We need the tube of a disposable 100 µl filter pipette tip, 50 million a year. Depths run from its rim.

- Pipette cone: 4.75 mm across at its end, 0.07 mm wider per mm behind. It must seal 6 to 8 mm deep at a 20 N push; 50 N happens.
- Ejector sleeve: 6 mm bore, pushes the rim.
- Porous plug: 3.9 mm across and long, modulus 100 MPa at most, rear face at 22.3 mm. Suction pulls it rimward with 0.15 N.
- Beyond the plug: room for 105 µl, with visible levels at 10, 50 and 100 µl.
- Tray: a 5.2 mm hole whose deck takes the push, 27 mm free above and 40 mm below.
- Point: 1.2 mm across at most, reaches 50 mm down 8 mm tubes, 1 N sideways.

Mass: under 0.52 g. It meets water and ethanol at 4 to 40 °C, and is irradiated.

The user has to see the liquid and the socket has to stretch, so this is clear medical polypropylene, injection moulded in one shot with the parting at the rim. The grade must be stabilised for irradiation, which turns plain polypropylene brittle.

Two rings, 1.2 and 6 mm deep, seal on the cone. Narrow contacts stretch at a lower push than a full taper, and their spacing resists tilt. Two lower rings between them close under a firm push.

Six ribs end 23.7 mm down and rest on the tray. Their ends bear on 2.4 mm², so 50 N gives 21 MPa, below the yield of about 33 MPa. A solid collar would add 0.08 g to the tube's 0.47 g and break the limit.

The plug wedges in a seat with 0.5° of draft, 0.1 mm tight at mid-length, and stops where the bore steepens. Below it there is room for 120 µl.

The level rings are steps facing the point, so they draw from the cavity. The point is 1.05 mm across with a 0.53 mm opening; 1 N sideways gives about 14 MPa.

CAD program (build123d, mm):

```python
"""Body."""

from math import pi, radians, tan
from build123d import *

LENGTH = 58.8
RIM_D = 7.2
BAND_L, BAND_STEP = 4.4, 0.1
COLLAR_L = 23.7
RIB_END_D = 6.2
NECK_D = 5.0
POINT_D = 1.05
RIBS = 6
RIB_TOP_W, RIB_END_W = 1.15, 0.8  # the ends bear the mounting force
RIB_ROOT_R = 0.25
MARKS_UL = (10, 50, 100)
MARK_W, MARK_H = 0.6, 0.08  # each ring is a land that ends in a step toward the point, so that it draws
DRAFT = 0.5  # degrees, on the rings' lands and in the filter seat
SOCKET_D, SOCKET_TAPER, SOCKET_L = 5.2, 0.07, 10
SEALS_AT = (1.2, 6)  # far apart, so that the tip sits straight and stays sealed under a side load
BACKUPS_AT = (2.9, 4.2)  # lower rings, which close under a firm push
RING_W, SEAL_H, BACKUP_H = 0.6, 0.05, 0.04  # section of the rings
LEAD_L, LEAD_W = 0.5, 0.3  # depth and width of the lead-in
OPENING_D = 0.53
CHAMBER_TAPER = 0.089  # it widens above the top ring, and holds 120 µl under the filter
FILTER_D, FILTER_L = 3.9, 3.9
FILTER_AT = 22.3
FILTER_CHAMFER = 0.2
FILTER_PRESS = 0.1  # at mid-length of the plug, which wedges in its drafted seat
SEAT_AT = 21.5
COLLAR_TAPER = (RIM_D - RIB_END_D) / COLLAR_L
CONE_TAPER = (NECK_D - POINT_D) / (LENGTH - COLLAR_L)
SEAT_END = FILTER_AT + FILTER_L - FILTER_CHAMFER  # the steeper cone of the chamber stops the plug here
DRAFT_SLOPE = tan(radians(DRAFT))
UP = (Align.CENTER, Align.CENTER, Align.MIN)


def collar_r(z):
    return (RIM_D - COLLAR_TAPER * z) / 2


def cone_r(z):
    return (POINT_D + CONE_TAPER * (LENGTH - z)) / 2


def socket_r(z):
    return (SOCKET_D - SOCKET_TAPER * z) / 2 + SEAL_H


def seat_r(z):
    return (FILTER_D - FILTER_PRESS) / 2 + DRAFT_SLOPE * (FILTER_AT + FILTER_L / 2 - z)


def chamber_r(z):
    return (OPENING_D + CHAMBER_TAPER * (LENGTH - z)) / 2


def level(microlitres):
    """Where that much liquid stands in the chamber."""
    d = (OPENING_D**3 + 12 * CHAMBER_TAPER * microlitres / pi) ** (1 / 3)
    return LENGTH - (d - OPENING_D) / CHAMBER_TAPER


def mark(z):
    """The outline of a graduation ring, whose step ends at the level z."""
    crest = cone_r(z) + MARK_H
    return [(crest + DRAFT_SLOPE * (MARK_W - MARK_H), z - MARK_W), (crest, z - MARK_H), (cone_r(z), z)]


def socket_line():
    """The flank of the socket, with a round bead at each ring."""
    start = LEAD_L
    for z in sorted(SEALS_AT + BACKUPS_AT):
        a, b = z - RING_W / 2, z + RING_W / 2
        height = SEAL_H if z in SEALS_AT else BACKUP_H
        Line((socket_r(start), start), (socket_r(a), a))
        ThreePointArc((socket_r(a), a), (socket_r(z) - height, z), (socket_r(b), b))
        start = b
    Line((socket_r(start), start), (socket_r(SOCKET_L), SOCKET_L))


def make_collar():
    """The smooth band and the ribbed length, whose crests carry the band's flank on."""
    with BuildPart() as rib:
        with BuildSketch(Plane.YZ):
            Polygon((-RIB_TOP_W / 2, BAND_L), (RIB_TOP_W / 2, BAND_L), (RIB_END_W / 2, COLLAR_L), (-RIB_END_W / 2, COLLAR_L), align=None)
        extrude(amount=RIM_D)
    with BuildPart() as collar:
        with Locations((0, 0, BAND_L)):
            Cone(collar_r(BAND_L) - BAND_STEP, NECK_D / 2, COLLAR_L - BAND_L, align=UP)
        with PolarLocations(0, RIBS):
            add(rib.part)
        fillet([e for e in collar.edges(Select.NEW) if BAND_L + 1 < e.center().Z < COLLAR_L - 1], RIB_ROOT_R)
        Cylinder(RIM_D, BAND_L, align=UP)
        Cone(RIM_D / 2, RIB_END_D / 2, COLLAR_L, align=UP, mode=Mode.INTERSECT)
    return collar.part


def make_outside():
    marks = [point for z in sorted(map(level, MARKS_UL)) for point in mark(z)]
    with BuildPart() as outside:
        # The cone, with a graduation ring at each level
        with BuildSketch(Plane.XZ):
            with BuildLine():
                Polyline((0, COLLAR_L), (NECK_D / 2, COLLAR_L), *marks, (POINT_D / 2, LENGTH), (0, LENGTH), close=True)
            make_face()
        revolve(axis=Axis.Z)
        add(make_collar())
    return outside.part


def make_bore():
    full = level(max(MARKS_UL))
    with BuildPart() as bore:
        with BuildSketch(Plane.XZ):
            with BuildLine():
                Polyline((0, LENGTH), (0, 0), (socket_r(0) + LEAD_W, 0), (socket_r(LEAD_L), LEAD_L))
                socket_line()
                Polyline((socket_r(SOCKET_L), SOCKET_L), (seat_r(SEAT_AT), SEAT_AT), (seat_r(SEAT_END), SEAT_END),
                         (chamber_r(full), full), (OPENING_D / 2, LENGTH), (0, LENGTH))
            make_face()
        revolve(axis=Axis.Z)
    return bore.part


with BuildPart() as body:
    add(make_outside())
    add(make_bore(), mode=Mode.SUBTRACT)

result = body.part
```
